Our racing quadcopter sends video at 5.8 GHz through a circularly polarised antenna. Three identical loops stand round a coaxial stem, 120 degrees apart, each in a plane leaning 45 degrees. Design the loop; 9,000 a year.

The datum is the feed point on the stem's axis. The stem's copper shield, 3.6 in diameter, ends 1.5 mm below it. The bare core, 0.9 in diameter, runs from 0.5 below to 1.5 above. One end of each loop must join the shield and the other the core, both by soldering, with all three loops held in a jig.

A plastic housing covers them. Inside, a lip leaves a radius of 14 up to 2.5 below the feed. Above the lip the radius is 15.1, then 14.8 level with the feed, and it narrows to 7.7 at 8.4 above. The loop carries no load, but must keep its shape through crashes.

Each loop should be about one wavelength round: 300 / 5.8 = 52 mm in air, and somewhat less inside plastic. This one takes about 48 mm of wire, lap included; the tuning is to be measured on the first antennas.

Brass wire of 0.8 mm solders well and keeps its bend. The loop is bent in one plane: two spokes 120 degrees apart, joined by an arc of 13 radius through corners of 1.5. That arc fits inside the housing.

The ends differ. The shield is a cylinder, so the earthed spoke passes beside it: in the leaning plane its line lies (3.6 + 0.8) / 2 / cos 45° = 3.1 from the feed, which makes it touch. It runs on 1 mm past the feed to give the solder a lap. The live spoke aims at the feed itself and stops 0.9 short, where its end meets the core.

CAD program (FreeCAD, mm):

```python
"""Antenna lobe. Drawn flat: an arc on two spokes, a wavelength round from the feed. One spoke laps on the shield, the other ends on the core.
The origin is the centre of the arc, not the feed, which lies at LOBE_FEED."""

import math
import FreeCAD as App
import Part
from FreeCAD import Vector

STEM_D = 3.6
LOBE_WIRE = 0.8
LOBE_R = 13
LOBE_BEND = 1.5
LOBE_SPAN = 120
LOBE_TILT = 45
LOBE_LAP, CORE_REACH = 1, 0.9  # the earthed spoke runs on past the shield; the live one ends this far from the feed, on the core
LOBE_DROP = (STEM_D + LOBE_WIRE) / 2 / math.cos(math.radians(LOBE_TILT))  # from the feed to the earthed spoke, in the lobe's plane
LOBE_SHIFT = 0.4  # along that spoke, from the feed to the centre of the lobe's arc; a larger shift brings the lobe nearer the housing
LOBE_FEED = Vector(-LOBE_SHIFT, LOBE_DROP, 0)  # from the centre of the lobe's arc
SPAN_TURN = App.Rotation(Vector(0, 0, 1), LOBE_SPAN)
LIVE_SPOKE = SPAN_TURN.multVec(Vector(1, 0, 0))
LIVE_OFFSET = LOBE_FEED.cross(LIVE_SPOKE).z  # the live spoke's line passes beside that centre


def arc(begin, end, centre, radius):
    """The shorter arc from begin to end."""
    middle = (begin - centre) + (end - centre)
    middle.normalize()
    return Part.Arc(begin, centre + middle * radius, end).toShape()


start, reach = LOBE_FEED.x - LOBE_LAP, LOBE_R - LOBE_BEND
inset, far_inset = [math.sqrt(reach ** 2 - (LOBE_BEND + offset) ** 2) for offset in (0, LIVE_OFFSET)]
bend = Vector(inset, LOBE_BEND, 0)
far_bend = SPAN_TURN.multVec(Vector(far_inset, -LOBE_BEND - LIVE_OFFSET, 0))
turn = bend * (LOBE_R / reach)
far_turn = far_bend * (LOBE_R / reach)
far_end = SPAN_TURN.multVec(Vector(far_inset, -LIVE_OFFSET, 0))

path = Part.Wire([
    Part.LineSegment(Vector(start, 0, 0), Vector(inset, 0, 0)).toShape(),
    arc(Vector(inset, 0, 0), turn, bend, LOBE_BEND),
    arc(turn, far_turn, Vector(0, 0, 0), LOBE_R),
    arc(far_turn, far_end, far_bend, LOBE_BEND),
    Part.LineSegment(far_end, LOBE_FEED + LIVE_SPOKE * CORE_REACH).toShape(),
])
profile = Part.Wire([Part.Circle(Vector(start, 0, 0), Vector(1, 0, 0), LOBE_WIRE / 2).toShape()])
wire = path.makePipeShell([profile], True, False)

result = wire
Part.show(result)
```
